A machine's drive housing has a folded cover that forms front, lid and back; its two open ends need closing, and the cover needs something to screw to. From the base plate's top, the lid's underside is 106.4 mm up. The front and back walls are 167.6 mm apart inside, with 3 mm inner radii at the lid. The closing piece's outer face lies flush with the cover's end. M4 screws go down into the base 52 mm either side of centre, 8 mm in from that face. M3 cover screws come through both walls 30.2 mm up, 7.5 mm in. Inside parts leave 16 mm of depth along the base and 60 mm up both walls, and 2 mm elsewhere. The carriage may be lifted by the cover's handle, about 65 N, spread over eight cover screws, two of them here. Splashes reach the outside. The housing holds mains wiring; the base is bare aluminium and earthed, and the closing piece must be earthed through it. 100 a year.

One sheet can close the end and carry both sets of screws if three of its edges are folded inward. I laser-cut it from 1.21 mm DC01, fold it and powder coat it; no step needs a tool of its own. The foot's underside is masked from the powder, so that bare steel bears on the base and earths the panel.

The wall is 166.8 by 106 mm, 0.4 mm short of the cover at the sides and top, so the cover clears it. Its top corners follow the cover's 3 mm radius. All three flanges are 14.5 mm deep, within the 16 mm available.

The foot flange is 132 mm long, with 4.5 mm holes for the M4 screws. The side flanges are 50 mm tall and 167.2 mm across, which leaves 0.2 mm to each of the cover's walls before coating. At the full 167.6 mm they would leave no room for powder: about 0.08 mm on each of the four meeting faces, the cover's included, would make the cover 0.3 mm too tight to slide on. Once both are coated, about 0.04 mm stays free on each side, so tightening the M3 screws hardly pulls the walls in. The sheet is too thin to tap, so 4.2 mm holes take clinch nuts. Notches at the ends of each bend keep the sheet from tearing.

CAD program (OpenSCAD, mm):

```openscad
// Side panel. Outer face at x = 0, flanges toward -x.

$fn = 96;
eps = 0.01;

CARRIAGE_TOP = 50;
BOX_L = 152;
BOX_W = 170;
BOX_H = 114;
SHEET = 1.21;
COVER_R = 3;
PANEL_R = 1.2;
LID = CARRIAGE_TOP + BOX_H;
LID_IN = LID - SHEET;
WALL = BOX_W / 2;
WALL_IN = BOX_W / 2 - SHEET;
PLATE_T = 6.35;
FLOOR = CARRIAGE_TOP + PLATE_T;
FLANGE = 14.5;
FLANGE_Z = [6, 56];
PANEL_H = LID_IN - FLOOR;
PANEL_PLAY = 0.4;
FLANGE_Y = WALL_IN - 0.2;  // outer faces of the side flanges, with room for the powder on panel and cover
PANEL_FOOT = 66;
PANEL_SCREW = [68, 52];
CLINCH_HOLE = 4.2;
WALL_SCREW = [68.5, 86.5];
SCREW_CLEARANCE = 4.5;  // M4

outer = PANEL_R + SHEET;
tall = FLANGE_Z[1] - FLANGE_Z[0];

// A flange and its bend: the wall lies along local y, the flange runs toward local -x.
// The bend reaches eps into the wall.
module angle_section() {
    step = 360 / $fn;
    polygon(concat(
        [[0, -outer - eps]],
        [for (a = [0 : step : 90]) [-outer + outer * cos(a), -outer + outer * sin(a)]],
        [[-FLANGE, 0], [-FLANGE, -SHEET]],
        [for (a = [0 : step : 90]) [-outer + PANEL_R * sin(a), -outer + PANEL_R * cos(a)]],
        [[-SHEET, -outer - eps]]
    ));
}

// The flat wall, notched for its three bends and their reliefs.
module side_panel_wall() {
    half = WALL_IN - PANEL_PLAY;
    top = PANEL_H - PANEL_PLAY;
    middle = (FLANGE_Z[0] + FLANGE_Z[1]) / 2;
    difference() {
        hull() {
            translate([-half, 0]) square([2 * half, top - COVER_R]);
            for (s = [-1, 1])
                translate([s * (half - COVER_R), top - COVER_R]) circle(COVER_R);
        }
        for (s = [-1, 1]) {
            translate([s * FLANGE_Y, middle]) {
                square([2 * outer, tall], center = true);
                for (t = [-1, 1])
                    translate([0, t * (tall + SHEET) / 2])
                        square([2 * outer + SHEET, SHEET], center = true);
            }
            translate([s * (PANEL_FOOT + SHEET / 2), 0])
                square([SHEET, 2 * outer + SHEET], center = true);
        }
        square([2 * PANEL_FOOT, 2 * outer], center = true);
    }
}

module side_flange() {
    translate([0, FLANGE_Y, FLANGE_Z[0]])
        linear_extrude(tall) angle_section();
}

difference() {
    union() {
        side_flange();
        mirror([0, 1, 0]) side_flange();
        translate([-SHEET, 0, 0])
            rotate([90, 0, 90]) linear_extrude(SHEET) side_panel_wall();
        rotate([-90, 0, 0])
            linear_extrude(2 * PANEL_FOOT, center = true) angle_section();
    }
    // M3 clinch nut
    translate([WALL_SCREW[0] - BOX_L / 2, 0, WALL_SCREW[1] - FLOOR])
        rotate([90, 0, 0]) cylinder(d = CLINCH_HOLE, h = 2 * WALL, center = true);
    for (s = [-1, 1])
        translate([PANEL_SCREW[0] - BOX_L / 2, s * PANEL_SCREW[1], -eps])
            cylinder(d = SCREW_CLEARANCE, h = SHEET + 2 * eps);
}
```
